- Joins a motor's outer rotor ring to the sun gear of a robot joint: 8.5 N m peak, about 1,430 rpm.
- Datum: rear face of its ball bearing, 15 × 24 × 5 mm. Heights run towards the gears.
- The bearing's fixed boss, 30 mm across, ends at 5 mm.
- Stator end turns, between 66 and 82 mm diameter, reach 6.5 mm.
- Rotor ring: bore 86.8, outside 93, end face at 7.2 mm, in a 94 mm housing bore.
- A fixed grease wall starts at 9.3 mm, with a 15.4 mm hole on the axis.
- Sun gear: 12 teeth of module 0.7, 20° pressure angle, profile shift +0.4, thinned by 0.03 mm, trimmed to 9.62 mm diameter from 3 to 13.5 mm, where the full gear begins.
- An encoder magnet, 10 × 2.5 mm, faces rearwards on the axis and must stand 0.5 mm clear of hub and bearing.
- 300 a year.

Everything here turns on one axis, so the hub is a turned disc with a nose on each side. Bearing journal, magnet seat and pilot bore are cut in one chucking, which keeps them concentric. 7075 keeps the inertia low.

The ring is centred on an 86.74 mm step and bonded against a 93 mm flange. Between 42 and 83 mm diameter the disc is recessed to 1.5 mm thick. Without the recess its face would lie at 5.7 mm and hit the end turns; with it, 0.7 mm stays free. The thin web is ample: 8.5 N m at 21 mm radius gives about 2 MPa of shear.

The sun's own teeth serve as a spline in a broached bore. Twelve flanks of 0.8 × 9.8 mm at 4.4 mm radius bear about 21 MPa.

The front nose is 15 mm across and passes the grease wall with 0.2 mm all round. The magnet sits 2 mm deep, so 0.5 mm stands out.

The part in CadQuery (millimetres):

```python
"""Rotor hub. The brief's datum, the rear face of the bearing, lies at z = 22; z runs towards the gears."""

import math
import cadquery as cq


def polar(r, angle):
    return (r * math.cos(math.radians(angle)), r * math.sin(math.radians(angle)))


JOURNAL_PRESS = 0.01
BOND = 0.06
LEAD_IN = 0.5
DISC_RECESS = (42, 83)
ROTOR_BORE = 86.8
ROTOR_D = 93
DISC_Z = 29.2
DISC_T = 1.5
ROTOR_STEP = 1.5
HUB_NOSE = 15
HUB_TOP = 35.5
REAR_BEARING, REAR_BEARING_Z = (15, 24, 5), 22  # 6802
MODULE = 0.7
SUN_TEETH = 12
SHIFT = 0.4
BACKLASH = 0.03
SPLINE_D = 9.6
SPLINE_BORE = 8
MAGNET_D = 10
MAGNET_SUNK = 2


def chamfered(profile):
    """The points (r, z) of a turned profile whose corners may carry a chamfer as a third number."""
    points = []
    for k, corner in enumerate(profile):
        if len(corner) == 2:
            points.append(corner)
            continue
        for other in (profile[k - 1], profile[(k + 1) % len(profile)]):
            share = corner[2] / math.dist(corner[:2], other[:2])
            points.append((corner[0] + (other[0] - corner[0]) * share, corner[1] + (other[1] - corner[1]) * share))
    return points


REAR_BEARING_TOP = REAR_BEARING_Z + REAR_BEARING[2]
ROTOR_JOURNAL = REAR_BEARING[0] + JOURNAL_PRESS
MAGNET_FLOOR = REAR_BEARING_Z + MAGNET_SUNK
ROTOR_HUB = [((MAGNET_D + BOND) / 2, REAR_BEARING_Z, 0.3), (ROTOR_JOURNAL / 2, REAR_BEARING_Z, 0.3), (ROTOR_JOURNAL / 2, REAR_BEARING_TOP), (8.6, REAR_BEARING_TOP), (8.6, DISC_Z - ROTOR_STEP),
             ((ROTOR_BORE - BOND) / 2, DISC_Z - ROTOR_STEP, 0.3), ((ROTOR_BORE - BOND) / 2, DISC_Z), (ROTOR_D / 2, DISC_Z), (ROTOR_D / 2, DISC_Z + DISC_T), (HUB_NOSE / 2, DISC_Z + DISC_T),
             (HUB_NOSE / 2, HUB_TOP, LEAD_IN), (SPLINE_BORE / 2, HUB_TOP), (SPLINE_BORE / 2, MAGNET_FLOOR), ((MAGNET_D + BOND) / 2, MAGNET_FLOOR)]


def tooth_flanks(teeth, shift, root, tip, thinner):
    """For each tooth of a 20 degree involute wheel, its rising and its falling flank as three points each."""
    pitch_r, pressure = MODULE * teeth / 2, math.radians(20)
    base = pitch_r * math.cos(pressure)
    radii = [root, (root + tip) / 2, tip]

    def half_angle(r):
        roll = math.acos(base / r)
        thick = MODULE * (math.pi / 2 + 2 * shift * math.tan(pressure)) - thinner
        return math.degrees(thick / 2 / pitch_r + math.tan(pressure) - pressure - math.tan(roll) + roll)

    flanks = []
    for k in range(teeth):
        for side in (-1, 1):
            flanks.append([polar(r, 360 * k / teeth + side * half_angle(r)) for r in radii[::-side]])
    return flanks


def spline_gaps():
    flanks = tooth_flanks(SUN_TEETH, SHIFT, SPLINE_BORE / 2 - 0.04, SPLINE_D / 2, BACKLASH)
    outline = cq.Workplane("XY").workplane(offset=MAGNET_FLOOR).moveTo(*flanks[0][0])
    for k, (start, middle, end) in enumerate(flanks):
        if k > 0:
            outline = outline.lineTo(*start)
        outline = outline.threePointArc(middle, end)
    return outline.close().extrude(HUB_TOP - MAGNET_FLOOR)


hub = cq.Workplane("XZ").polyline(chamfered(ROTOR_HUB)).close().revolve(360, (0, 0, 0), (0, 1, 0))

disc_recess = (
    cq.Workplane("XY")
    .workplane(offset=DISC_Z - ROTOR_STEP)
    .circle(DISC_RECESS[1] / 2)
    .circle(DISC_RECESS[0] / 2)
    .extrude(ROTOR_STEP)
)

result = hub.cut(disc_recess).cut(spline_gaps())
```
